At the knee of a powered walking frame, a push rod bends the lower leg through 65°. This plate turns the rod's force into rotation of the shank.

With the leg straight, measure from the knee axis, x forward and z up. A 12 mm shoulder screw is the pivot. The shank is a tube 25 mm deep whose flat side lies against the plate; its top is 23 mm below the axis, and two fitted 8 mm bolts pass it at z −37 and −60. The rod's pin has a 12 mm spigot to be welded in at x 55, z 33. The rod pushes and pulls with up to 1.6 kN, in a plane 22.5 mm off the plate's face. Indoor use, 400 pieces a year.

The rod does not pull in the plate's own plane. Its 1.6 kN acts 25.5 mm from the plate's middle and twists or bends the nose with about 40 N m. That load sets the thickness. Taken wholly as bending on a 45 mm wide section of 6 mm plate, it gives roughly 150 MPa, against 355 for S355.

So the plate has a broad nose toward the pin, with a 20 mm radius where it leaves the shank. Below the knee it narrows to 34 mm, which covers the 25 mm tube, and it ends 12 mm beyond the lower bolt.

The outline is laser cut. Any play in the holes would show as a loose knee, so all four are cut small and reamed together in one jig: 12 mm for the pivot and the pin, and 8 mm for the fitted bolts. The pin's spigot is then welded in.

The part in build123d (millimetres):

```python
"""Inner knee plate. Its nose carries the rod's pin.

Drawn flat, with the knee axis along Z: X is forward, Y is the brief's z, and Z = 0 is the middle of the thickness.
"""

from build123d import *

KNEE_PIN = 12
ROD_AT = (55, 33)
CHEEK_T, CHEEK_BOLTS = 6, (-37, -60)
FIT_D = 8


def holes(spots, d):
    """Holes in the sketch that is being drawn."""
    with Locations(*spots):
        Circle(d / 2, mode=Mode.SUBTRACT)


def outline(corners, radius):
    """A polygon with round corners; a third number gives a corner its own radius."""
    with BuildSketch() as shape:
        Polygon(*[c[:2] for c in corners], align=None)
        for c in corners:
            if r := c[2] if len(c) > 2 else radius:
                fillet(shape.vertices().sort_by_distance((c[0], c[1], 0))[0], r)
    face = shape.sketch.face()
    return face if face.normal_at().Z > 0 else -face


PIN_SPIGOT = 12

with BuildPart() as part:
    with BuildSketch():
        add(outline([(-17, -72), (17, -72), (17, -14, 20), (71, 8, 14), (71, 44, 14), (-17, 44, 30)], 6))
        holes([(0, 0)], KNEE_PIN)
        holes([ROD_AT], PIN_SPIGOT)
        holes([(0, z) for z in CHEEK_BOLTS], FIT_D)
    extrude(amount=CHEEK_T / 2, both=True)

result = part.part
```
